Please design the outer wall that surrounds the oven of a vacuum gauge and carries the upper housing.

It stands on the shoulder of a base, and a divider's shoulder rests on it, 64.5 mm higher. Both shoulders are 79.6 mm across. From each, a ring 77.1 mm across reaches 8.5 mm into the sleeve. Each ring has four M3 threaded inserts, 90° apart and 4.5 mm from its shoulder, with the two rows in line.

Between the rings lies foam, 75.6 mm across. A spring leaf on the oven earths the sleeve: it must press on the inside 38.5 mm from the axis, 45 mm above the lower shoulder. The sleeve is lowered over this leaf at assembly.

People lean on the gauge with 200 N sideways, up to 113 mm above the lower shoulder. Everything, screw heads included, must stay within a 100 mm circle. The room is at 10 to 40 °C. We build 1,500 gauges a year.

A round wall with two accurate seats is lathe work, so the sleeve is turned from aluminium 6061-T6, 80 mm outside with a 1.5 mm wall. That leaves 10 mm all round for screw heads inside the 100 mm circle.

Both ends are bored to 77.3 mm for 9 mm, which gives the rings 0.1 mm of play a side and leaves 1.35 mm of wall. The lower screws see 200 N × 108.5 mm = 21.7 N m. If two opposite screws, 80 mm apart, take it all, each carries about 270 N. On 3 × 1.35 mm of wall that is 67 MPa, well within this alloy.

The middle is bored to 77 mm, where the earth leaf presses. A 1 mm taper joins it to each seat, so the leaf meets no square step as the sleeve comes down. The mouths have 0.3 mm chamfers to lead the rings in. Eight 3.4 mm holes pass the screws.

The outside is powder coated. The bore stays bare, because the leaf must touch metal.

The part in FreeCAD (millimetres):

```python
"""Sleeve."""

import FreeCAD as App
import Part
from FreeCAD import Vector

EDGE = 0.3  # chamfer in the mouths, where the rings enter
M3_CLEAR = 3.4
BODY_D = 80
SLEEVE_H = 64.5
SLEEVE_BORE = 77
SCREW_INSET, SCREW_ANGLES = 4.5, (-45, 45, 135, 225)
SEAT_D, SEAT_L = 77.3, 9  # bored in both ends of the sleeve


def section(*corners):
    """Half section of a round piece, from (diameter, height) corners."""
    points = [Vector(d / 2, 0, z) for d, z in corners]
    return Part.Face(Part.makePolygon(points + points[:1]))


def radial(angle, r, z):
    """A place on a round wall, its z axis pointing outward."""
    turn = App.Rotation(Vector(0, 0, 1), angle)
    return App.Placement(turn.multVec(Vector(r, 0, z)), turn * App.Rotation(Vector(0, 1, 0), 90))


run_out = SEAT_L + 1
sleeve = section((SEAT_D + 2 * EDGE, 0), (BODY_D, 0), (BODY_D, SLEEVE_H), (SEAT_D + 2 * EDGE, SLEEVE_H),
                 (SEAT_D, SLEEVE_H - EDGE), (SEAT_D, SLEEVE_H - SEAT_L), (SLEEVE_BORE, SLEEVE_H - run_out),
                 (SLEEVE_BORE, run_out), (SEAT_D, SEAT_L), (SEAT_D, EDGE)).revolve(Vector(0, 0, 0), Vector(0, 0, 1), 360)

holes = []
for z in (SCREW_INSET, SLEEVE_H - SCREW_INSET):
    for a in SCREW_ANGLES:
        hole = Part.makeCylinder(M3_CLEAR / 2, BODY_D - SLEEVE_BORE)
        hole.Placement = radial(a, SLEEVE_BORE / 2, z)
        holes.append(hole)

result = sleeve.cut(holes)
Part.show(result)
```
